Behind a dispensing machine, the tail of a moving axis travels out through the back wall. A bulge on the wall must keep fingers and dust away from it. This part is the bulge's top, back and bottom.

Datum: outer face of the back wall, at the middle of its opening.
- The opening is 1244 mm wide and 195 high, in 3 mm steel.
- The moving parts reach 431 mm behind the wall, 87 mm below the middle and 91 mm above it. They sweep from side to side and never touch the bulge.
- Flat end plates, 1.52 mm thick, close both ends. Their inner faces are 1252.96 mm apart, and they are cut to this part's profile.
- Nothing may stand more than 500 mm behind the wall.
- People walk past, so its long outer edges must not be sharp.
- Dry workshop; 60 a year.

The sweep sets the section. A depth of 438 mm outside leaves 438 - 1.52 - 431 = 5.5 mm behind the moving parts. A height of 207 mm leaves about 11 mm above them and 15 mm below.

It is a U of 1.52 mm DC01, 1252.96 mm long, welded from a folded sheet and a flat strip. The two rear edges are bent on a press brake to an outside radius of 20 mm. That rounds the long edges and needs no weld along the back, where it would show. The part weighs about 16 kg.

This U can't be folded from one sheet. At the second bend the first leg would swing back toward the punch and meet its plane after about 207 mm, but the leg is 438 mm long, 231 mm too much. Bending rolls of this length are too thick for the inside radius of 18.48 mm. So I split the bottom 60 mm from the outer face of the back. One sheet gives the top, the back and those 60 mm, which are folded first; a flat strip 438 - 60 = 378 mm wide is butt welded on as the rest of the bottom. The seam lies underneath, out of sight. The program draws the part as welded, in one solid.

The open edges land on the wall 6 mm outside the opening, above and below, which leaves metal for the weld. The part fits exactly between the end plates, which close the profile and keep the long faces from spreading. I leave the sheet without holes, and the seam in the bottom is welded along its whole length, so dust has no way in. Powder coating follows the welding.

The part in FreeCAD (millimetres):

```python
"""Rear box."""

import FreeCAD as App
import Part
from FreeCAD import Vector

THIN = 1.52
DEPTH = 885
BOX_W = 1256
BOX_BACK = 1323
BOX_Z = (833, 1040)
BOX_R = 20


def block(width, depth, height, radius):
    """A box from y = 0, centred in x and z, with its two long back edges rounded."""
    box = Part.makeBox(width, depth, height, Vector(-width / 2, 0, -height / 2))
    edges = [e for e in box.Edges if abs(e.CenterOfMass.x) < 1e-6 and abs(e.CenterOfMass.y - depth) < 1e-6]
    return box.makeFillet(radius, edges)


BOX_H = BOX_Z[1] - BOX_Z[0]

# Drawn as welded: a folded sheet and a flat strip meet in the bottom, 60 from the back's outer face. One sheet can't be folded to this U.
deep, r = BOX_BACK - DEPTH, BOX_R - THIN
width = BOX_W - 2 * THIN
outside = block(width, deep, BOX_H, BOX_R)
inside = block(width, deep - THIN, BOX_H - 2 * THIN, r)

result = outside.cut(inside)
Part.show(result)
```
